Please close the open ends of a drone's landing skids. The skid is a carbon tube, 20 mm outside and 17 mm inside. A soft foam sleeve, 40 mm outside, ends flush with the tube and tends to slide off when the skid scrapes along the ground.

The part should keep the foam on, cover the tube's sharp edge and take knocks against kerbs and van doors. Pupils' craft get dragged over grass and concrete, so it must hold by itself, but a mechanic should be able to pull it out by hand to change the foam. Yearly need: 800.

Knocks, grip and removal by hand all point to a soft push-in plug, so it is moulded in EPDM.

The plug is 17.6 mm across for a 17 mm bore and 14 mm deep. It is hollow, with a wall of about 3 mm, so it can give as it is pushed in and still press outward. Its last 2 mm taper to find the hole.

A rim, 39.6 mm across and 4 mm thick, covers the tube's edge and almost the whole face of the foam, and keeps the sleeve from sliding off. It is 0.4 mm smaller than the foam, so the foam meets the ground first. The rim's outer edge is rounded by 2 mm. Within the tube's diameter the end face is sunk by 1 mm.

The model, in build123d:

```python
"""End cap."""

import functools
from build123d import *

SOFT_GRIP = 0.6
SKID_D = 20
SKID_WALL = 1.5
FOAM_D = 40
END_CAP_T = 4


def outline(corners, plane=Plane.XY):
    """A face through corners (u, v) or (u, v, radius)."""
    if sum(a[0] * b[1] - a[1] * b[0] for a, b in zip(corners, [*corners[1:], corners[0]])) < 0:
        corners = corners[::-1]
    with BuildSketch(plane) as sketch:
        with BuildLine():
            Polyline(*[c[:2] for c in corners], close=True)
        make_face()
        for c in corners:
            if len(c) > 2 and c[2]:
                fillet(sketch.vertices().sort_by_distance((c[0], c[1], 0))[0], c[2])
    return sketch.sketch.face()


@functools.cache
def make_end_cap():
    plug, rim = SKID_D / 2 - SKID_WALL + SOFT_GRIP / 2, FOAM_D / 2 - 0.2
    with BuildPart() as cap:
        revolve(outline([(0, 0), (plug - 3.5, 0, 1), (plug - 3, -14), (plug - 1.2, -14), (plug, -12), (plug, 0), (rim, 0), (rim, END_CAP_T, 2), (SKID_D / 2 + 1, END_CAP_T), (SKID_D / 2, END_CAP_T - 1), (0, END_CAP_T - 1)], Plane.XZ), Axis.Z)
    return cap.part


result = make_end_cap()
```
